- Folding handle with which one hand keeps a chain breaker from turning. 200,000 a year.
- Datum: hinge centre, a 2.5 mm spring pin across a 5.2 mm wide slot. Behind the pin the slot gives 3.8 mm of swinging room.
- Shut, the lever rests on a ledge 2.5 mm to one side of the datum and runs forward. 36.7 mm along, a stack of washers 13 mm across has its centre 6.15 mm above the datum, measured along the pin; the lever must pass beneath.
- A plate stands 3.9 mm to the other side of the lever's line.
- Open, it stands away from the breaker's screw, whose axis is 24.2 mm from the hinge. The end should be at least 50 mm from that axis.
- Load: 100 N sideways at the free end.
- Wet hands, rain, salt.

A bent rod is enough. At 5 mm it has 0.1 mm of play on each side in the slot, so the cheeks take the sideways moment and the pin mainly acts as a hinge. Its half thickness also matches the ledge, 2.5 mm to the side of the pin's axis.

A straight rod would hit the washers, which reach 0.35 mm below the hinge's level. So 5 mm from the pin the rod is set down by 9 degrees, on a 15 mm radius, and its end passes under them. The last part bends 45 degrees sideways, away from the plate.

The rod reaches about 37 mm from the pin. Open, its end stands some 59 mm from the screw.

The heel extends 3 mm behind the pin. Its square corner would swing at 3.9 mm and jam in the slot; a 0.5 mm chamfer brings it inside the 3.8.

C45 rod is cut, bent and cross drilled soft, then hardened, because the hole takes half its width. Nickel plating keeps rust off.

The model, in FreeCAD:

```python
"""Lever."""

import math

import FreeCAD as App
import Part
from FreeCAD import Vector

PIN_D = 2.5
LEVER_D, LEVER_SET, SET_AT, SET_R = 5, 9, 5, 15  # the rod is set down, so that its end passes under the washers
LEVER_HEEL = 3
LEVER_BREAK = 0.5
LEVER_L, HOOK_R, HOOK, HOOK_L = 23, 6, 45, 2


def bend_point(radius, angle):
    """The point reached along +x after turning left by the angle."""
    a = math.radians(angle)
    return radius * math.sin(a), radius * (1 - math.cos(a))


heel = Vector(LEVER_HEEL, 0, 0)
set_start = Vector(-SET_AT, 0, 0)
set_mid, set_end = [
    Vector(-SET_AT - x, 0, -z) for x, z in (bend_point(SET_R, LEVER_SET / 2), bend_point(SET_R, LEVER_SET))
]

set_angle = math.radians(LEVER_SET)
rod_dir = Vector(-math.cos(set_angle), 0, -math.sin(set_angle))
rod_end = set_end + rod_dir * LEVER_L

hook_side = Vector(0, -1, 0)
hook_mid, hook_end = [
    rod_end + rod_dir * x + hook_side * y for x, y in (bend_point(HOOK_R, HOOK / 2), bend_point(HOOK_R, HOOK))
]
hook_angle = math.radians(HOOK)
hook_dir = rod_dir * math.cos(hook_angle) + hook_side * math.sin(hook_angle)

path = Part.Wire([
    Part.LineSegment(heel, set_start).toShape(),
    Part.Arc(set_start, set_mid, set_end).toShape(),
    Part.LineSegment(set_end, rod_end).toShape(),
    Part.Arc(rod_end, hook_mid, hook_end).toShape(),
    Part.LineSegment(hook_end, hook_end + hook_dir * HOOK_L).toShape(),
])

profile = Part.Wire([Part.makeCircle(LEVER_D / 2, heel, Vector(1, 0, 0))])
lever = path.makePipeShell([profile], True, False)

end_edges = [e for f in lever.Faces if isinstance(f.Surface, Part.Plane) for e in f.Edges]
lever = lever.makeChamfer(LEVER_BREAK, end_edges)
lever = lever.cut(Part.makeCylinder(PIN_D / 2, 2 * LEVER_D, Vector(0, 0, -LEVER_D)))

result = lever
Part.show(result)
```
